Close the rear of a servo motor with a cover that also carries the encoder's upright connector. Datum: the metal plate's rear face and the motor axis, rearward positive.

The plate has a recess 77 across, with an O-ring whose seat lies 2.5 deep and which must be pressed to 1.5. Four M3 screws come through the plate on an 85 circle, the first at 54° from horizontal. Four M4 screws with 7 mm heads, on an 88 circle from 39°, bear on the plate itself and need access from behind.

Inside, a 53 mm circuit board ends at 16.6, with plugs and a loose 85 mm wire bundle behind it.

The connector has a 38 mm square flange, M3 holes on a 29.4 square and a 28 mm back reaching 10 down, and seals on a gasket pressed to 0.8. Its axis is at 14.5. A casting below its front edge rises to 49.5 and ends at -5.5.

Limits: 52 rearward, connector seat 85 above the axis. IP65, oil, 95 °C. 12,000 a year.

A cup, a connector seat and eight threads in one piece suit injection moulding. PBT-GF30 stands the oil and is still stiff enough at 95 °C.

The cup is 76.5 mm outside with 2.5 mm walls, and 34 mm long, which leaves 14.9 mm behind the board for plugs and wires. A lip 76.7 mm across and 1 mm high enters the plate's recess, centres the cover and presses the O-ring.

The connector sits on a 39 mm block, 58.5 mm above the axis. The block reaches 5 mm forward over the plate, because half the connector's flange is longer than the 14.5 mm available, and stops 0.5 mm short of the casting. A slide forms the well beneath it, so wires drop straight into the cup.

Threads are brass inserts in moulded holes: 4 mm long for the plate, 6 mm under the connector, where the cable pulls. The 7.5 mm flange has 10 mm notches round the M4 heads, so their clamp never rests on plastic. Cored pockets keep the thick corners from sinking.

The part in CadQuery (millimetres):

```python
"""Encoder cover."""

import math
import cadquery as cq

DRAFT = 1  # outside of castings and mouldings
CORE_DRAFT = 3  # outside of the lip
FINE_DRAFT = 0.5  # thin mouldings
BLEND = 1  # outside edges of castings and mouldings
OCTAGON, OCTAGON_DIAGONAL = 81, 97.5
PLATE_PCD = 88
PLATE_TURN = 39
COVER_AT = 113  # this, REAR_AT and SIGNAL_AT are counted from the motor's mounting face; the part's own z = 0 is the plate's rear face
REAR_AT = 147
COVER_MOUTH_D, COVER_LIP_D, COVER_LIP_H = 73, 76.7, 1  # centres the cover and presses its O-ring
COVER_PCD = 85
COVER_TURN = 54
COVER_L = REAR_AT - COVER_AT
COVER_FLANGE_T, CUP_D, COVER_WALL, NOTCH_W = 7.5, 76.5, 2.5, 10
BLOCK, BLOCK_TOP = 39, 58.5
WELL, WELL_BOSS, WELL_SILL = 33, 8.4, 44  # the way down from the receptacle
WELL_CORES = (15, 15, 23, 23)  # depths to which the block's corners are cored
BLOCK_HOLE_D, BLOCK_HOLE_Y = 3.2, 46.5
INSERT_D, INSERT_L, LONG_INSERT_L = 4, 4, 6  # the long ones take the cable's pull
SIGNAL_AT = REAR_AT - BLOCK / 2
MS_GASKET_GAP = 0.8
SIGNAL_Y = BLOCK_TOP + MS_GASKET_GAP
SIGNAL = dict(flange=38, thick=2.2, holes=29.4, thread=31.7, high=80 - SIGNAL_Y, mouth=28, pin=1.6, rings=((9.6, "ABCDEFGHJKLM", 135), (4.2, "NPRST", 90)))  # MS3102A20-29P, 1 1/4-18 UNEF


def polar(radius, angle):
    return radius * math.cos(math.radians(angle)), radius * math.sin(math.radians(angle))


def circle_of(pcd, count, turn=0):
    return [polar(pcd / 2, turn + k * 360 / count) for k in range(count)]


def corners(across, along):
    return [(a * across / 2, b * along / 2) for a, b in ((1, 1), (-1, 1), (-1, -1), (1, -1))]


def lean(depth, angle=CORE_DRAFT):
    return depth * math.tan(math.radians(angle))


PLATE_SCREWS = circle_of(PLATE_PCD, 4, PLATE_TURN)
COVER_SCREWS = circle_of(COVER_PCD, 4, COVER_TURN)
SIGNAL_SCREWS = corners(SIGNAL["holes"], SIGNAL["holes"])


def outline(points):
    """A polygon; a third number rounds that corner."""
    flat = [p[:2] for p in points]
    sketch = cq.Sketch().polygon(flat + flat[:1])
    for point in points:
        if len(point) > 2:
            corner = cq.selectors.NearestToPointSelector((*point[:2], 0))
            sketch = sketch.reset().vertices(corner).fillet(point[2])
    return sketch.reset()


def octagon(grow=0):
    a = OCTAGON / 2 + grow
    b = (OCTAGON_DIAGONAL / 2 + grow) * math.sqrt(2) - a
    points = [(a, -b), (a, b), (b, a), (-b, a), (-a, b), (-a, -b), (-b, -a), (b, -a)]
    return outline([(x, y, 2) for x, y in points])


BLOCK_Z = SIGNAL_AT - COVER_AT
CUP_BORE = CUP_D - 2 * COVER_WALL


def cover_room():
    """What the core forms in the cover: the cup's inside, and holes for the inserts."""
    mouth, bore, floor = COVER_MOUTH_D / 2, CUP_BORE / 2, COVER_L - COVER_WALL
    profile = outline([(0, -COVER_LIP_H), (mouth, -COVER_LIP_H), (mouth - 0.1, 4), (bore, 6), (bore - lean(floor - 6, DRAFT), floor, 0.4), (0, floor)])
    room = cq.Workplane("XZ").placeSketch(profile).revolve(360, (0, 0, 0), (0, 1, 0))
    room = room.union(cq.Workplane("XY").pushPoints(COVER_SCREWS).circle(INSERT_D / 2).extrude(INSERT_L + 1.2))
    for x, y in circle_of(OCTAGON + 1, 4, PLATE_TURN - 12) + circle_of(OCTAGON + 1, 4, COVER_TURN + 9):
        # these core the flange's corners
        room = room.union(cq.Workplane(obj=cq.Solid.makeCone(1.4, 1.2, COVER_FLANGE_T - COVER_WALL, cq.Vector(x, y, 0))))
    return room


def cover_well():
    """What the slide forms in the cover: the well under the receptacle, and holes for the inserts."""
    pitch, depth = SIGNAL["holes"], BLOCK_TOP - CUP_D / 3
    side, boss = WELL / 2, (pitch - WELL_BOSS) / 2
    half = [(boss, -side, 1), (boss, -boss, 4), (side, -boss, 1), (side, boss, 1), (boss, boss, 4), (boss, side, 1)]
    well = (
        cq.Workplane("XZ", origin=(0, BLOCK_TOP, BLOCK_Z))
        .placeSketch(outline(half + [(-x, y, r) for x, y, r in half[::-1]]))
        .extrude(depth, taper=DRAFT)
    )
    sill = outline([(WELL_SILL, -BLOCK), (WELL_SILL, COVER_WALL, 1), (0, COVER_WALL + lean(WELL_SILL, DRAFT)), (0, -BLOCK)])
    well = well.cut(cq.Workplane("YZ").placeSketch(sill).extrude(BLOCK, both=True))
    down = cq.Vector(0, -1, 0)
    for (x, y), cored in zip(SIGNAL_SCREWS, WELL_CORES):
        at = cq.Vector(x, BLOCK_TOP, BLOCK_Z - y)
        well = well.union(cq.Workplane(obj=cq.Solid.makeCylinder(INSERT_D / 2, LONG_INSERT_L + 1.2, at, down)))
        well = well.union(cq.Workplane(obj=cq.Solid.makeCone(1.9, 1.9 - lean(cored, 0.7), cored, at, down)))
    return well


def cover_flange():
    flange = (
        cq.Workplane("XY")
        .placeSketch(octagon(-0.1))
        .extrude(COVER_FLANGE_T, taper=DRAFT)
        .faces(">Z")
        .edges()
        .fillet(BLEND / 2)
    )
    for k, (x, y) in enumerate(PLATE_SCREWS):
        plane = cq.Plane(origin=(x, y, COVER_FLANGE_T), xDir=(*polar(1, 45 + 90 * k), 0), normal=(0, 0, -1))
        notch = cq.Workplane(plane).center(NOTCH_W / 2, 0).slot2D(2 * NOTCH_W, NOTCH_W).extrude(COVER_FLANGE_T, taper=DRAFT)
        flange = flange.cut(notch)
    return flange


def make_encoder_cover():
    front, cup = BLOCK_Z - BLOCK / 2, CUP_D / 2
    cover = (
        cq.Workplane("XZ")
        .polyline([(0, 0), (cup + lean(COVER_FLANGE_T, DRAFT), 0), (cup - lean(COVER_L - COVER_FLANGE_T, DRAFT), COVER_L), (0, COVER_L)])
        .close()
        .revolve(360, (0, 0, 0), (0, 1, 0))
    )
    half = [(BLOCK / 2 + 0.2 - lean(-front, DRAFT), front, 1), (BLOCK / 2 + 0.2, 0), (BLOCK / 2 + 0.2 - lean(COVER_L, FINE_DRAFT + 0.1), COVER_L)]
    block = cq.Workplane("XZ").placeSketch(outline(half + [(-p[0], *p[1:]) for p in half[::-1]])).extrude(-BLOCK_TOP)
    cover = cover.union(block).faces(">Z").edges("not >Y").fillet(1.2)
    under = OCTAGON / 2 + 0.5  # the block reaches forward over the encoder plate
    cover = cover.cut(
        cq.Workplane("YZ")
        .polyline([(-1, 0), (under, 0), (under + lean(BLOCK, DRAFT), -BLOCK), (-1, -BLOCK)])
        .close()
        .extrude(BLOCK, both=True)
    )
    cover = cover.union(cover_flange())
    lip = cq.Solid.makeCone(COVER_LIP_D / 2 - lean(COVER_LIP_H), COVER_LIP_D / 2, COVER_LIP_H, cq.Vector(0, 0, -COVER_LIP_H))
    cover = cover.union(cq.Workplane(obj=lip))
    cover = cover.cut(cover_room()).cut(cover_well())
    for side in (1, -1):
        at = cq.Vector(side * SIGNAL["holes"] / 2, BLOCK_HOLE_Y, COVER_L)
        hole = cq.Solid.makeCone(BLOCK_HOLE_D / 2, BLOCK_HOLE_D / 2 - 0.1, (BLOCK - SIGNAL["holes"]) / 2, at, cq.Vector(0, 0, -1))
        cover = cover.cut(cq.Workplane(obj=hole))
    return cover


result = make_encoder_cover()
```
